- Job: join the front and rear beams of a cabinet's plinth at mid width, and prop the cabinet's floor there.
- The plinth beams are channels 205 mm high, open toward each other. The edges of their flanges are 797 mm apart.
- Below lies a level concrete pad. Above, at 205 mm, three floor beams 50 mm wide cross at right angles, centred 133.5, 515.5 and 788.5 mm behind the front end of the tie.
- Load: twelve battery modules of up to 50 kg stand on those beams, 12 x 50 x 9.81 = 5.9 kN. Between half and two thirds of it comes down at mid width.
- Fork tines pass on both sides; keep within 100 mm either side of the middle.
- Wet, outdoors, -40 to +55 °C.
- 200 a year.

The tie is a prop as much as a link. Standing on the pad and reaching the full 205 mm, it carries the floor beams at mid width, so they no longer span the whole plinth.

It is a plain channel of 3 mm mild steel, laser cut, folded and welded in before the plinth is coated. The upright web takes the load down to the pad. Flanges of 50 mm at top and bottom give the floor beams a seat and spread the load below.

At 797 mm long it just fills the space between the beams. Its flanges meet theirs edge to edge, at the same height, so the welded plinth has one level top and one level foot.

The channel is only 50 mm wide, well inside the room between the forks. It needs no holes, as everything that meets it is either welded or simply rests on it.

CAD program (OpenSCAD, mm):

```openscad
// Plinth tie. It stands on z = 0, with the origin at the middle of its length and width.
// Its front end is at y = -398.5.

$fn = 96;

SKIN = 1.5;
HEAVY = 3;
DEPTH = 900;
PLINTH_H = 205;
PLINTH_FLANGE = 50;

// The section of a sheet folded into a channel, open towards +x.
// r is the radius inside the folds.
module folded(flange, h, t, r) {
    // Its left corners are the centres of the folds.
    module core() {
        translate([r + t - flange / 2, r + t])
            square([flange, h - 2 * (r + t)]);
    }

    intersection() {
        translate([-flange / 2, 0])
            square([flange, h]);
        difference() {
            offset(r = r + t) core();
            offset(r = r) core();
        }
    }
}

module tie() {
    rotate([90, 0, 0])
        linear_extrude(height = DEPTH - 2 * (SKIN + PLINTH_FLANGE), center = true)
            folded(PLINTH_FLANGE, PLINTH_H, HEAVY, HEAVY);
}

tie();
```
